- **Job:** the hinged upright of a cupboard door 300 mm wide and 520 mm high, hinged at the left. Heights are from the door's foot, depths from its front face.
- **Rails:** 36 mm high at the foot and 97 mm at the head, starting 43 mm from the door's edge. Both have tenons 28 mm long, from 6 to 14 mm deep, and are cut to fit over a 6 mm bevel. The tenons are bored for 8 mm pegs 23 mm from the door's edge, at 19, 443 and 498 mm, and the upper one also for the top hinge screw, at 457 mm.
- **Panel:** loose, with an edge 4.8 mm thick lying 9.2 to 14 mm deep. It reaches 8 mm into this part and needs 2 mm more to swell.
- **Hinges:** two bought ones for lipped doors with a 3/8 in (9.5 mm) inset, 50 mm long where they cross the lip and 58 mm on the door's back, centred at 107 and 433 mm. Each has two 3 x 16 screws at the back, 48 mm apart and 24 mm from the edge.
- **Case:** the lip laps the case front by 5 mm.
- **Load:** a 2 kg door, opened daily for decades.
- **Number:** 600 a year.

Two joints carry the whole door, so I want long-grain oak with deep mortises. The stile is 43 mm wide and 19 mm thick, sawn, planed and routed. The mortises are 8 mm wide and 28.5 mm deep, and open at the ends of the stile for easy routing. Three holes, 8 mm across and 16 mm deep, take pegs through the tenons: one at the foot and two at the taller head rail.

The outer 9.5 mm is cut back to a lip 11.5 mm thick. At each hinge a seat 54 mm long and 2 mm deep brings it to the hinge's 9.5 mm. Four 2.1 mm pilots take the screws.

Inside, a groove 5 mm wide and 10 mm deep holds the panel with its room to swell. The front has the 6 mm bevel along the panel and a 4 mm round on the outer edges. Stained and varnished.

The part in FreeCAD (millimetres):

```python
"""Lower left hinge stile.

x runs from the door's middle, y up from its foot and z forward from its front face.
The heights in BUFFET are from the room's floor.
"""

import FreeCAD as App
import Part
from FreeCAD import Vector

BUFFET = {"sill": 155, "head": 665, "hinges": (257, 583)}
SLACK, INSIDE_R = 0.5, 3.5  # play beyond a tenon, and the router's corner
DOOR_W = 300
DOOR_T = 19
OVERLAP = 5
STILE, TOP_RAIL, BOTTOM_RAIL, STICKING, EDGE_R = 43, 97, 36, 6, 4
INSET, HINGE_SEAT, SEAT_L = 9.5, 2, 54  # the 3/8 x 3/8 in crank of a stock inset hinge, and its seat in the lip
LIP_T = DOOR_T - INSET + HINGE_SEAT  # the lip shuts on the case
LAND, REBATE, TENON, TENON_T = 9, 10, 28, 8
SIGHT = DOOR_W - 2 * STILE
PEG_D, PEG_DEEP, PEG_IN, PEGS_TOP, PEG_BOTTOM = 8, 16, 23, (22, 77), 19
SHORT = 16
PILOT = 2.1
LEAF_SCREWS = 24
LEAF_SCREW_IN = 24


def door_height(case):
    return case["head"] - case["sill"] + 2 * OVERLAP


def leaf_screws(case):
    return [(LEAF_SCREW_IN - DOOR_W / 2, z + dz - case["sill"] + OVERLAP) for z in case["hinges"] for dz in (-LEAF_SCREWS, LEAF_SCREWS)]


def pegs(case):
    return [(PEG_IN - DOOR_W / 2, y) for y in (PEG_BOTTOM, *(door_height(case) - d for d in PEGS_TOP))]


case = BUFFET
height = door_height(case)
outer, inner = -DOOR_W / 2, -SIGHT / 2

# the lip, rounded on the front, and the thicker body behind it
stile = Part.makeBox(STILE, height, LIP_T, Vector(outer, 0, -LIP_T))
front_edges = [
    e for e in stile.Edges
    if e.CenterOfMass.z > -0.01 and e.CenterOfMass.x < inner - 0.01
]
stile = stile.makeFillet(EDGE_R, front_edges)
body = Part.makeBox(
    STILE - INSET, height - 2 * INSET, DOOR_T, Vector(outer + INSET, INSET, -DOOR_T)
)
stile = stile.fuse(body).removeSplitter()

# sticking
profile = Part.makePolygon([
    Vector(inner, 0, -STICKING),
    Vector(inner - STICKING, 0, 0),
    Vector(inner, 0, 0),
    Vector(inner, 0, -STICKING),
])
sticking = Part.Face(profile).extrude(Vector(0, height, 0))
stile = stile.cut(sticking)

# groove for the panel
groove = Part.makeBox(
    REBATE, height, STICKING + TENON_T - LAND, Vector(inner - REBATE, 0, -STICKING - TENON_T)
)
stile = stile.cut(groove)

# open mortises
for y, width in ((0, BOTTOM_RAIL), (height, TOP_RAIL)):
    r = TENON_T / 2
    front, middle, back = -STICKING, -STICKING - r, -STICKING - TENON_T
    low, high = y - width, y + width
    slot = Part.Wire([
        Part.LineSegment(Vector(inner, low, back), Vector(inner, high, back)).toShape(),
        Part.Arc(
            Vector(inner, high, back), Vector(inner, high + r, middle), Vector(inner, high, front)
        ).toShape(),
        Part.LineSegment(Vector(inner, high, front), Vector(inner, low, front)).toShape(),
        Part.Arc(
            Vector(inner, low, front), Vector(inner, low - r, middle), Vector(inner, low, back)
        ).toShape(),
    ])
    mortise = Part.Face(slot).extrude(Vector(-(TENON + SLACK), 0, 0))
    stile = stile.cut(mortise)

for x, y in pegs(case):
    stile = stile.cut(Part.makeCylinder(PEG_D / 2, PEG_DEEP, Vector(x, y, -PEG_DEEP)))

# hinge seats and their screws
for z in case["hinges"]:
    y = z - case["sill"] + OVERLAP
    seat = Part.makeBox(
        2 * INSET, SEAT_L, HINGE_SEAT, Vector(outer - INSET, y - SEAT_L / 2, -LIP_T)
    )
    corners = [e for e in seat.Edges if abs(e.tangentAt(e.FirstParameter).z) > 0.9]
    stile = stile.cut(seat.makeFillet(INSIDE_R, corners))

for x, y in leaf_screws(case):
    stile = stile.cut(Part.makeCylinder(PILOT / 2, SHORT, Vector(x, y, -DOOR_T)))

result = stile.removeSplitter()
Part.show(result)
```
